Inside a drone motor, two 698 ball bearings (8 x 19 x 6 mm) have their outer rings pressed against shoulders 16 mm apart, each placed to 0.02 mm either way, with a fixed 16.5 mm bore between them. This part goes between the inner rings, which are 11.5 mm across, before the 7.99 mm shaft is slid in by hand; an end screw then clamps rings and part together, and that clamp must stay off the balls. It turns with the shaft at up to 5,500 rpm, and 1,200 are needed a year.

Length is what matters here. If the part is shorter or longer than the land between the outer rings, the end screw loads the balls sideways. I make it 16 mm, held to 0.02 mm either way, so with both shoulders at their limits the mismatch is 0.06 mm at most.

The ends are 11 mm across, so they touch only the inner rings. The bore is 8.2 mm, easy on the shaft. Until the shaft is in, nothing would centre the part, so it has a belly of 15.7 mm at mid-length, 0.4 mm clear of the fixed bore all round. A 0.5 mm chamfer at each end of the bore covers that offset, and the shaft finds its way.

It is turned from 6061-T6 bar and left bare, because a coating would add to the length.

The model, in FreeCAD:

```python
"""Bearing spacer."""

import FreeCAD as App
import Part
from FreeCAD import Vector

LEAD_IN = 0.5
BEARING_BORE = 8
BEARING_W = 6
BEARING_LAND_D = 16.5
LOW_BEARING_Z, TOWER_H = 4, 32
END_WASHER_D = 11
RING_SPACER_L = TOWER_H - LOW_BEARING_Z - 2 * BEARING_W
RING_SPACER_BORE, RING_SPACER_BELLY = BEARING_BORE + 0.2, BEARING_LAND_D - 0.8       # its belly keeps it in line until the shaft is in
RING_SPACER_OUTSIDE = [(END_WASHER_D / 2, 0), (END_WASHER_D / 2, 4), (RING_SPACER_BELLY / 2, 7), (RING_SPACER_BELLY / 2, RING_SPACER_L - 7),
                       (END_WASHER_D / 2, RING_SPACER_L - 4), (END_WASHER_D / 2, RING_SPACER_L)]


def half_section(points):
    corners = [Vector(x, 0, z) for x, z in points]
    return Part.Face(Part.makePolygon(corners + corners[:1]))


def bored(outside, d):
    """An outline with a plain hole right through it."""
    return [*outside, (d / 2, outside[-1][1]), (d / 2, outside[0][1])]


p = half_section(bored(RING_SPACER_OUTSIDE, RING_SPACER_BORE)).revolve(Vector(0, 0, 0), Vector(0, 0, 1), 360)
bore_edges = [e for e in p.Edges
              if isinstance(e.Curve, Part.Circle) and abs(e.Curve.Radius - RING_SPACER_BORE / 2) < 1e-5]
p = p.makeChamfer(LEAD_IN, bore_edges)

result = p
Part.show(result)
```
